A spray drone stands on four legs splayed 21° from upright, of which the front two take 165 N each upward at the skid in a hard landing. Measure down the leg's axis from the frame plate: a socket of 20.1 mm bore runs from its floor at 13 mm to its mouth at 48 mm, with an M3 cross bolt at 36 mm; a tank bracket grips a 20 mm diameter at 112 mm and pulls down with up to 110 N in flight; a crossbar clamp of the same bore is centred at 305.3 mm, with an M3 bolt through the leg there. The 18 mm skid rail's axis crosses at 460.6 mm, and its clamp's M3 bolt at 432.6 mm. The first two bolts run fore and aft, the last one sideways. Yearly need: 1,200, for outdoor use.

Landing load should go through the leg's ends, not its bolts. The tube is therefore sawn to 438.6 mm, so that it butts on the socket's floor above and on the skid rail below. In flight the tank hangs on the top bolt, whose hole bears 103 / (2 × 3 × 1.5) = 11 MPa.

The clamps set the 20 mm diameter. With a 1.5 mm wall the section modulus is 375 mm³. The worst bending is at the crossbar, where the skid's force acts 56 mm to the side: 165 × 56 / 375 = 25 MPa. That is moderate for phenolic laminate, but a landing is a blow, so a drop test has to confirm it.

The leg bends sideways, and the hole at the crossbar runs fore and aft, so it lies where bending stress is near zero. The sideways hole is near the foot, where the moment is small. The straight tube needs only a saw and a drill jig.

The part in CadQuery (millimetres):

```python
"""Leg."""

from math import cos, radians
import cadquery as cq

ARM_Z = 472
CLEAR = {3: 3.4, 4: 4.5, 5: 5.5}
PLATE_T = 3
FRAME_GAP = 48
PLATE_Z = ARM_Z - FRAME_GAP / 2 - PLATE_T  # underside of the lower plate
SPLAY = 21
LEG_D = 20
SKID_Z = 15
RAIL_D = 18
GEAR_WALL = 1.5
CROSSBAR_Z = 160
LEG_RUN = (PLATE_Z - SKID_Z) / cos(radians(SPLAY))  # along the leg, from the plate to the skid's axis
CROSSBAR_RUN = (PLATE_Z - CROSSBAR_Z) / cos(radians(SPLAY))
LEG_SOCKET_FLOOR = 13
LEG_BOLT_RUN = 36
TEE_BOLT = 28
SKID_TEE = (RAIL_D, LEG_D, 90, RAIL_D / 2)  # through bore, branch bore, angle, where the branch tube ends


def tube(d, wall, start, end):
    return cq.Workplane("XY").workplane(offset=start).circle(d / 2).circle(d / 2 - wall).extrude(end - start)


LEG_HOLES = [(-LEG_BOLT_RUN, "XZ"), (-CROSSBAR_RUN, "XZ"), (TEE_BOLT - LEG_RUN, "YZ")]
LEG_ENDS = (SKID_TEE[3] - LEG_RUN, -LEG_SOCKET_FLOOR)


def gear_tube(d, start, end, cross_holes):
    rail = tube(d, GEAR_WALL, start, end)
    for z, plane in cross_holes:
        rail = rail.cut(cq.Workplane(plane, origin=(0, 0, z)).circle(CLEAR[3] / 2).extrude(d, both=True))
    return rail


result = gear_tube(LEG_D, *LEG_ENDS, LEG_HOLES)
```
